- Closes each end of a servo motor's rotor core and gives a place for balance corrections.
- Pressed on a shaft seat of 22.06 mm, flat against the core.
- The core's last sheet has five dimples, 1.5 mm across and 0.25 mm high, evenly spaced at radius 15.5 mm from the shaft's axis.
- Magnets of alternating poles end at the same face, from radius 19.25 to 22.25 mm.
- Room: 2 mm along the shaft, which the front ring has to fill, since it sits between the core and the shaft's 26 mm collar; and within the rotor's diameter of 45 mm, since the rotor slides through the stator.
- Up to 5000 rpm, at about 110 °C.
- 100,000 a year.

The ring reaches over the inner part of the magnets' ends. Steel there would lead flux from one pole to the next, so it is aluminium, stamped from 5052 sheet in one stroke.

It is 42 mm across, 1.5 mm inside the rotor's surface all round, and 2 mm thick. The 22.00 mm bore presses on the seat with 0.06 mm of interference.

Five 2.5 mm holes clear the core's dimples by 0.5 mm all round, so the ring lies flat. The same holes take balancing putty. One holds 9.4 mm³ above the dimple, about 0.02 g, which at 15.5 mm gives only 0.3 g·mm. That is a fine trim; anything larger has to be drilled from the plain rim.

The part in OpenSCAD (millimetres):

```openscad
// Balance ring. Its holes clear the core's last dimples and take the balancing putty.

$fn = 96;

POLES = 10;
CORE_BORE = 22;
ROTOR_INTERLOCK_R = 15.5;
BALANCE_D = 42;
BALANCE_T = 2;
BALANCE_HOLE_D = 2.5;

eps = 0.01;

module ring(bore, outside, length) {
    linear_extrude(length)
        difference() {
            circle(d = outside);
            circle(d = bore);
        }
}

difference() {
    ring(CORE_BORE, BALANCE_D, BALANCE_T);
    holes = floor(POLES / 2);
    for (i = [0 : holes - 1])
        rotate([0, 0, i * 360 / holes])
            translate([ROTOR_INTERLOCK_R, 0, -eps])
                cylinder(d = BALANCE_HOLE_D, h = BALANCE_T + 2 * eps);
}
```
